Centre housing of a steering servo for model cars. Datum: upper seam z 0, case centre, output towards +y.

- Upper seam 20 x 39 mm, to a cover 17.2 x 36.2 mm inside. Lid seam at z -18.8, with a 6 x 3.2 mm lead grommet centred on it at the +y end.
- Four 2 mm screws pass at x ±7.7, y ±17.2.
- Output bearing, bore 6, width 3, underside z 2, at y 9.2: up to 290 N sideways. A sensor below sends a 3 mm shaft through it. The sensor's body is 10 x 10 x 4.7 mm, its top at z -1.9 with a 4.5 mm pilot; two 1.7 mm screws hold it from below, 7.2 mm either side of the shaft along y.
- Motor 17 x 19 mm, upright at y -9.7, its pinion reaching z 1.9. It has a 5 mm pilot and is held from above by two M1.6 screws at x ±5.5.
- Wheel 13.6 mm across, z 0.35 to 1.65, drops on a fixed pin at y -1.6 and meshes with that pinion. The pin's foot sits in a 4 mm brass bush, pressed into this part.
- Gear on a 1.18 mm pin at y -10.15, its end at z 5.5. Its wheel is hollow, 7.7 mm inside, from z 2.05 to 5.7.
- Circuit board 17.2 x 17.9 x 0.8 mm, y 0.2 to 18.1, held up by the lid against this part with its upper face at z -14.4.
- Straight-opening tools; 30,000 a year.

The hard place is above the motor: a pin must stand almost over a pinion that a wheel has to reach from the side. A hood of 7.2 mm covers the pinion and carries the pin, 0.25 mm inside the hollow wheel. Its front is cut flat, 0.2 mm clear of the other wheel, so that wheel drops straight in and meets the pinion through the open front. That window shuts off metal to metal, so the mould needs no slide.

The part is moulded in PA6-GF30 with 0.5 degrees of draft. A 1.8 mm deck closes the top; the motor has a round pocket below it.

The output bearing sits on a hollow post. At the post's foot, 290 N x 3.5 mm over a section modulus of 32 mm3 gives 32 MPa, and a cross rib braces it to the sides. A 1.2 mm high rim locates the cover.

CAD program (build123d, mm):

```python
"""Middle case."""

from math import radians, tan
from typing import NamedTuple
from build123d import *

CASE_W, CASE_L, CASE_R = 20, 39, 1.6
DECK_Z = 22
LID_H = 3.2
MIDDLE_H = DECK_Z - LID_H
DRAFT = 0.5
SLOPE = tan(radians(DRAFT))
FOOT = MIDDLE_H * SLOPE  # what the draft adds to each side at the lower seam
SEAM_BREAK = 0.15
LEAD_IN, BREAK = 0.3, 0.1
WALL = 1.4
DECK_T = 1.8
ROOM_W, ROOM_L, ROOM_CORNER = CASE_W - 2 * WALL, CASE_L - 2 * WALL, 5.1
RIM_H, RIM_T, RIM_PLAY = 1.2, 1, 0.05  # the stepped rim that locates the cover
CASE_SCREWS = [(i * 7.7, j * 17.2) for j in (-1, 1) for i in (-1, 1)]
CASE_SCREW_CLEAR = 2.2


class Gear(NamedTuple):
    module: float
    teeth: int
    shift: float
    backlash: float = 0.02

    @property
    def pitch_d(self):
        return self.module * self.teeth

    @property
    def tip_d(self):
        return self.pitch_d + 2 * self.module * (1 + self.shift)

    @property
    def root_d(self):
        return self.tip_d - 4.5 * self.module


def centres(driver, wheel):
    return (driver.pitch_d + wheel.pitch_d) / 2


MOTOR_PINION, WHEEL_1 = Gear(0.3, 10, 0.4), Gear(0.3, 44, -0.4, backlash=0.04)
PINION_2, WHEEL_3 = Gear(0.3, 10, 0.4), Gear(0.3, 47, -0.4)
PINION_3, OUTPUT_WHEEL = Gear(0.4, 13, 0.4), Gear(0.4, 41, -0.4)
OUTPUT_Y = 9.2
MIDDLE_Y = OUTPUT_Y - centres(PINION_3, OUTPUT_WHEEL)  # gears 1 and 3
MOTOR_Y = MIDDLE_Y - centres(MOTOR_PINION, WHEEL_1)
GEAR_2_Y = MIDDLE_Y - centres(PINION_2, WHEEL_3)  # behind the motor's axis, so that wheel 1 drops past the hood
SHORT_BORE = 1.2
PIN_PLAY = 0.02
SHORT_PIN_D = SHORT_BORE - PIN_PLAY
SHORT_PIN_Z = 3.1
BUSH_SEAT_D = 4
FLANGE_T = 0.3
POST_PRESS = 0.01
END_PLAY, FACE_GAP, THRUST_CONE = 0.05, 0.4, 0.2
WHEEL_1_B = 1.3
WHEEL_2_B = 1.5
OUTPUT_B = 3.6
GEAR_1_Z = FLANGE_T + END_PLAY
WHEEL_2_Z = GEAR_1_Z + WHEEL_1_B + FACE_GAP
GEAR_3_Z = WHEEL_2_Z + WHEEL_2_B + FACE_GAP
OUTPUT_TOP = GEAR_3_Z - END_PLAY + OUTPUT_B  # upper face of the output gear and of wheel 2's hub
WHEEL_2_WEB = 1.8
PINION_2_SEAT_L = WHEEL_2_WEB + THRUST_CONE
PINION_2_Z = OUTPUT_TOP - PINION_2_SEAT_L
HOOD_D, HOOD_H, HOOD_ROOM_D, HOOD_ROOM_H, HOOD_POST_D = 7.2, 3.6, 4.5, 2.3, 4.4  # carries the short pin over the motor pinion
HOOD_TOP, HOOD_FRONT = PINION_2_Z - END_PLAY, MIDDLE_Y - WHEEL_1.tip_d / 2 - 0.2
BEARING_BORE = 6
BEARING_B = 3
POST_PLAY = 0.02
OUTPUT_Z = 2  # underside of the output gear and of the lower bearing
SHOULDER_D = 6.8
DECK_RIB_T, DECK_RIB_H = 1, 1.5
MOTOR_D = 17
MOTOR_PILOT_D = 5
MOTOR_PLAY = 0.05
MOTOR_SCREW_X = 5.5
MOTOR_SCREW_CLEAR = 1.8
POCKET_T, WINDOW_W, WINDOW_H, BAY_Y = 1, 9, 2.5, -3.5
POT_W, POT_H, POT_PILOT_D, POT_PILOT_H = 10, 4.7, 4.5, 1.2
POT_SHAFT_HOLE = 3.3
POT_Z = -DECK_T - 0.1
POT_EAR_Y, POT_EAR_T, POT_BOSS_D = 7.2, 0.8, 3.8
POT_SCREW_PILOT = 1.4
POT_SCREW_PILOT_H = 4.8
BOARD_Z = 6.8
BOARD_T = 0.8
BOARD_RESTS, REST_T = [-7, 2], 1.4
GROMMET_W = 6
GROMMET_H = 3.2
UP = (Align.CENTER, Align.CENTER, Align.MIN)
DOWN = (Align.CENTER, Align.CENTER, Align.MAX)


def level(z):
    return Plane.XY.offset(z)


def room_sketch(grow=0, front=None):
    """The inside of the case in plan, its corners left full for the screws; front cuts it short."""
    x, y, corner = ROOM_W / 2 + grow, ROOM_L / 2 + grow, ROOM_CORNER + 0.6 * grow
    half = [(x - corner, -y), (x, corner - y)] if front is None else [(x, front)]
    half += [(x, y - corner), (x - corner, y)]
    with BuildSketch() as sketch:
        Polygon(*half, *[(-u, v) for u, v in reversed(half)], align=None)
    return sketch.sketch


def round_body(profile):
    """A solid about z from its (diameter, z) corners."""
    with BuildPart() as body:
        with BuildSketch(Plane.XZ):
            Polygon(*[(d / 2, z) for d, z in profile], align=None)
        revolve(axis=Axis.Z)
    return body.part


def lead_in_hole(diameter, depth, lead_in=0.15):
    """A flat-bottomed hole from z = 0 down, chamfered at its mouth."""
    return round_body([(0, 0), (diameter + 2 * lead_in, 0), (diameter, -2 * lead_in), (diameter, -depth), (0, -depth)])


def lead_notch(grow=0):
    """The opening for the grommet, centred on the lower seam."""
    with BuildSketch() as sketch:
        RectangleRounded(GROMMET_W + 2 * grow, GROMMET_H + 2 * grow, 1 + grow)
    return sketch.sketch


def lead_opening(z):
    """The grommet's notch through the end wall, with the seam at this height."""
    with BuildPart() as opening:
        extrude(Plane((0, CASE_L / 2 + WALL, z), x_dir=(1, 0, 0), z_dir=(0, -1, 0)) * lead_notch(), amount=3 * WALL)
    return opening.part


def pinion_room():
    """The seat of the motor's pilot in the deck, and the room for its pinion under the hood."""
    seat = MOTOR_PILOT_D + MOTOR_PLAY
    return round_body([(0, -DECK_T), (seat + 0.6, -DECK_T), (seat, 0.3 - DECK_T), (seat, 0), (HOOD_ROOM_D, HOOD_ROOM_H), (0, HOOD_ROOM_H)])


hollow_h = MIDDLE_H - DECK_T
pocket_r = MOTOR_D / 2 + MOTOR_PLAY
with BuildPart() as case:
    with BuildSketch():
        RectangleRounded(CASE_W, CASE_L, CASE_R)
    extrude(amount=-MIDDLE_H, taper=-DRAFT)
    chamfer(case.edges().group_by(Axis.Z)[-1], SEAM_BREAK)
    # Bay for board and potentiometer, and the motor's pocket with a window for its wires
    extrude(level(-MIDDLE_H) * room_sketch(FOOT, BAY_Y), amount=hollow_h, taper=DRAFT, mode=Mode.SUBTRACT)
    with BuildPart():
        with Locations((0, MOTOR_Y, -MIDDLE_H)):
            Cone(pocket_r + POCKET_T, pocket_r + POCKET_T + hollow_h * SLOPE, hollow_h, align=UP)
        split(bisect_by=Plane.XZ.offset(1 - BAY_Y), keep=Keep.BOTTOM)
    with Locations((0, MOTOR_Y, -MIDDLE_H)):
        Cone(pocket_r + hollow_h * SLOPE, pocket_r, hollow_h, align=UP, mode=Mode.SUBTRACT)
    with Locations((0, MOTOR_Y + pocket_r, -MIDDLE_H)):
        Box(WINDOW_W, 4, WINDOW_H, align=UP, mode=Mode.SUBTRACT)
    # Ribs that the board bears on
    with BuildSketch(level(BOARD_Z + BOARD_T - DECK_Z)):
        with Locations(*[(0, OUTPUT_Y + y) for y in BOARD_RESTS]):
            with GridLocations(ROOM_W, 0, 2, 1):
                Rectangle(REST_T, RIM_T)
    extrude(amount=DECK_Z - DECK_T - BOARD_Z - BOARD_T, taper=-DRAFT)
    # Bosses for the potentiometer
    ear_z = POT_Z - POT_H + POT_EAR_T
    with BuildSketch(level(ear_z)):
        with Locations((0, OUTPUT_Y)):
            SlotOverall(2 * POT_EAR_Y + POT_BOSS_D + 1.4, POT_BOSS_D, rotation=90)
            Rectangle(POT_W, POT_W + 0.6, mode=Mode.SUBTRACT)
    extrude(amount=-DECK_T - ear_z, taper=-DRAFT)
    with Locations((0, OUTPUT_Y - POT_EAR_Y, ear_z), (0, OUTPUT_Y + POT_EAR_Y, ear_z)):
        Cylinder(POT_SCREW_PILOT / 2, POT_SCREW_PILOT_H, align=UP, mode=Mode.SUBTRACT)
    # Rim that enters the cover
    with BuildSketch():
        add(room_sketch(-RIM_PLAY))
        add(room_sketch(-RIM_PLAY - RIM_T), mode=Mode.SUBTRACT)
    extrude(amount=RIM_H, taper=DRAFT)
    chamfer(case.faces().sort_by(Axis.Z)[-1].outer_wire().edges(), LEAD_IN)
    # Post for the lower bearing, braced to the sides; the potentiometer's shaft passes through it
    with Locations((0, OUTPUT_Y)):
        Box(ROOM_W - RIM_T, DECK_RIB_T, DECK_RIB_H, align=UP)
        journal, top = BEARING_BORE - POST_PLAY, OUTPUT_Z + BEARING_B - BREAK
        add(round_body([(0, 0), (SHOULDER_D + 0.2, 0), (SHOULDER_D, OUTPUT_Z), (journal, OUTPUT_Z), (journal, top - 0.3), (journal - 0.6, top), (0, top)]))
        seat, seat_top = POT_PILOT_D + 0.05, POT_Z + POT_PILOT_H + 0.2
        add(round_body([(0, -DECK_T), (seat + 0.6, -DECK_T), (seat, 0.3 - DECK_T), (seat, seat_top), (POT_SHAFT_HOLE + 0.15, seat_top), (POT_SHAFT_HOLE, top), (0, top)]), mode=Mode.SUBTRACT)
    # Hood over the motor pinion, with the post for the short pin; its flat front lies outside wheel 1
    with BuildPart():
        with Locations((0, GEAR_2_Y)):
            add(round_body([(0, 0), (HOOD_D, 0), (HOOD_D - 0.1, HOOD_H), (HOOD_POST_D, HOOD_H), (HOOD_POST_D - 0.1, HOOD_TOP), (0, HOOD_TOP)]))
        split(bisect_by=Plane.XZ.offset(-HOOD_FRONT).rotated((DRAFT, 0, 0)))
    with Locations((0, MOTOR_Y)):
        add(pinion_room(), mode=Mode.SUBTRACT)
    with Locations((-MOTOR_SCREW_X, MOTOR_Y), (MOTOR_SCREW_X, MOTOR_Y)):
        Cylinder(MOTOR_SCREW_CLEAR / 2, DECK_T, align=DOWN, mode=Mode.SUBTRACT)
    # Seats of the deck bush and the short pin
    with Locations((0, MIDDLE_Y)):
        add(lead_in_hole(BUSH_SEAT_D, DECK_T, BREAK), mode=Mode.SUBTRACT)
    with Locations((0, GEAR_2_Y, HOOD_TOP)):
        add(lead_in_hole(SHORT_PIN_D - POST_PRESS, HOOD_TOP - SHORT_PIN_Z), mode=Mode.SUBTRACT)
    with Locations(*CASE_SCREWS):
        Cone(CASE_SCREW_CLEAR / 2 + FOOT, CASE_SCREW_CLEAR / 2, MIDDLE_H, align=DOWN, mode=Mode.SUBTRACT)
    add(lead_opening(-MIDDLE_H), mode=Mode.SUBTRACT)

result = case.part
```
